- Upper edge of a machine's hood, one at each side.
- Datum: an M6 screw's axis where it leaves the front plate's rear face. The plate ends 12 mm above it. Distances run backward.
- Side cover, against the outer face: M5 at 40, 370, 750 and 1,030 mm, level with the datum. One side uses only the last two.
- Rear cover: inner face at 1,098 mm, M5 level with the datum.
- Top cover and lid: underside 40 mm up; M5 from above at 590 and 1,030 mm. The top cover bends down behind the rail, inside radius 2 mm. Both also bend down along the rail's outer side, with the same radius and 0.5 mm clear of its face. The lid's front flange hangs from 0 to 2 mm, down to 13 mm above the datum.
- Lid's gas spring, 100 N: shoulder screw with 11 mm of M6 thread at 462 mm, datum level, from inside. Its eye begins 30 mm inside the side cover.
- Dry hall; 80 a year.

Screws come into this rail from five directions, so it is a solid bar and not a bent sheet. S235 bright flat bar, 15 × 50 mm, is straight and to size as bought. It is sawn to 1,098 mm, notched and tapped. Its long edges are sharp as bought and are rounded to 2 mm, because a sharp corner would foul the side bends of top cover and lid by 0.5 mm.

The 15 mm width leaves about 5 mm of metal on each side of an M5 thread in the top edge or the end, and it takes the whole 11 mm thread of the gas spring's screw. The height follows from the covers: 40 mm from the screw line up to the lid, and 10 mm below that line.

All cross holes go right through on one line. The bar is symmetrical, so the same piece fits left and right, and two holes on one side stay empty.

At the rear a 4 × 4 mm notch clears the top cover's bend. At the front, one 4 mm long and 28 mm high lets the lid's flange down with 2 mm to spare behind it.

The model, in CadQuery:

```python
"""Top rail.

x = 0 lies 30 ahead of the brief's datum, and backward is -x; z = 0 is the rail's underside, 10 below the datum.
"""

import cadquery as cq

SHEET = 2  # every cover; inside bend radius 1 t
BEND = 2 * SHEET  # outside bend radius
BASE_L = 1130
STAND_TOP, PAD_T = 655, 15
HINGE_R = 6
BED_Z, BED_T = STAND_TOP + PAD_T, 20
FRONT_T, FRONT_TOP = 30, 1455
INNER_X = SHEET - BASE_L
HOOD_TOP, LID_X = 1485, -572
RAIL_T, RAIL_H = 15, 50
RAIL_Z = HOOD_TOP - SHEET - RAIL_H
COVER_XS, COVER_ZS = (-70, -400, -780, -1060), (BED_Z + BED_T / 2, RAIL_Z + 10)
TOP_SCREW_XS = (-620, -1060)
STAY_FOOT = (80, -48)


def notch(x0, x1, z0, z1):
    return (
        cq.Workplane("XZ")
        .moveTo(x0, z0)
        .rect(x1 - x0, z1 - z0, centered=False)
        .extrude(RAIL_T, both=True)
    )


def make_top_rail():
    screw_z = COVER_ZS[1] - RAIL_Z
    stay = (LID_X + STAY_FOOT[0], HOOD_TOP + HINGE_R + STAY_FOOT[1] - RAIL_Z)
    rail = (
        cq.Workplane("XY", origin=(INNER_X, 0, 0))
        .box(-FRONT_T - INNER_X, RAIL_T, RAIL_H, centered=(False, True, False))
        .edges("|X")
        .fillet(SHEET)
        .cut(notch(INNER_X, INNER_X + BEND, RAIL_H - BEND, RAIL_H))  # clears the top cover's bend
        .cut(notch(-FRONT_T - BEND, -FRONT_T, FRONT_TOP - RAIL_Z, RAIL_H))  # and the lid's flange
    )
    rail = (
        rail.faces("<Y").workplane(origin=(0, 0, 0))
        .pushPoints([(x, screw_z) for x in COVER_XS])
        .hole(5)
    )
    rail = (
        rail.faces(">Z").workplane(origin=(0, 0, 0))
        .pushPoints([(x, 0) for x in TOP_SCREW_XS])
        .hole(5, 14)
    )
    rail = rail.faces("<X").workplane(origin=(0, 0, 0)).pushPoints([(0, screw_z)]).hole(5, 14)
    rail = rail.faces(">X").workplane(origin=(0, 0, 0)).pushPoints([(0, screw_z)]).hole(6, 16)
    return rail.faces("<Y").workplane(origin=(0, 0, 0)).pushPoints([stay]).hole(6)


result = make_top_rail()
```
